- Closes the top of a small brass hub, inside a lantern, where the lamp leads are spliced. It must come off for repairs.
- Datum: the hub's top rim, on its axis.
- Hub: 35.5 mm outside diameter; M30 x 1 internal thread, 6 mm deep, with a 29 mm bore below.
- Splices: they stand up to 1 mm above the rim, within 10 mm of the axis.
- On top: a decorative plug with a 10 mm lamp thread (1/8 IP), 12 mm long, and a 12 mm head. Its end mustn't press on the splices.
- Neighbours: lamp sleeves begin 27.7 mm from the axis.
- Damp air, close to two 60 W lamps.
- 400 a year.

The cap is round, threaded and in plain view, so it is turned from C360 brass bar: first the thread and hollow, then the dome.

The outside is 35.5 mm to run on from the hub. It stands 14 mm high with a 12 mm round, which leaves a flat nearly as wide as the plug's head. A small chamfer marks the joint.

The male thread reaches down 5.5 mm, so the cap seats on the rim before it can bottom in the 6 mm thread. A relief next to the shoulder lets the thread run out.

A 24 mm bore clears the splices and goes 2 mm above the rim, 1 mm over their tops. That leaves a 12 mm roof, exactly the length of the plug's thread, so the plug ends flush and can't touch the wires.

The model, in FreeCAD:

```python
"""Hub cap."""

import FreeCAD as App
import Part
from FreeCAD import Vector

IP_D = 10
RELIEF_W = 1.5  # thread relief
HUB_D = 35.5
HUB_THREAD = 30
CAP_H, CAP_ROUND = 14, 12
CAP_SPIGOT, CAP_RELIEF_D, CAP_BORE, CAP_ROOF = 5.5, 28.6, 24, 12
EDGE = 0.3


def edges_at(shape, z):
    """The edges that lie at height z."""
    return [e for e in shape.Edges if all(abs(v.Z - z) < 1e-6 for v in e.Vertexes)]


def spigot(length, d, relief_d):
    """A male thread with relief and lead-in, pointing down from z = 0."""
    lead = (d - relief_d) / 2
    relief = Part.makeCylinder(relief_d / 2, RELIEF_W, Vector(0, 0, -RELIEF_W))
    thread = Part.makeCylinder(d / 2, length - RELIEF_W, Vector(0, 0, -length))
    thread = thread.makeChamfer(lead, edges_at(thread, -length))
    return relief.fuse(thread)


cap = Part.makeCylinder(HUB_D / 2, CAP_H)
cap = cap.makeFillet(CAP_ROUND, edges_at(cap, CAP_H))
cap = cap.makeChamfer(EDGE, edges_at(cap, 0))
cap = cap.fuse(spigot(CAP_SPIGOT, HUB_THREAD, CAP_RELIEF_D))

bottom = Vector(0, 0, -CAP_SPIGOT)
cap = cap.cut(Part.makeCylinder(CAP_BORE / 2, CAP_SPIGOT + CAP_H - CAP_ROOF, bottom))
result = cap.cut(Part.makeCylinder(IP_D / 2, CAP_SPIGOT + CAP_H + 1, bottom))

Part.show(result)
```
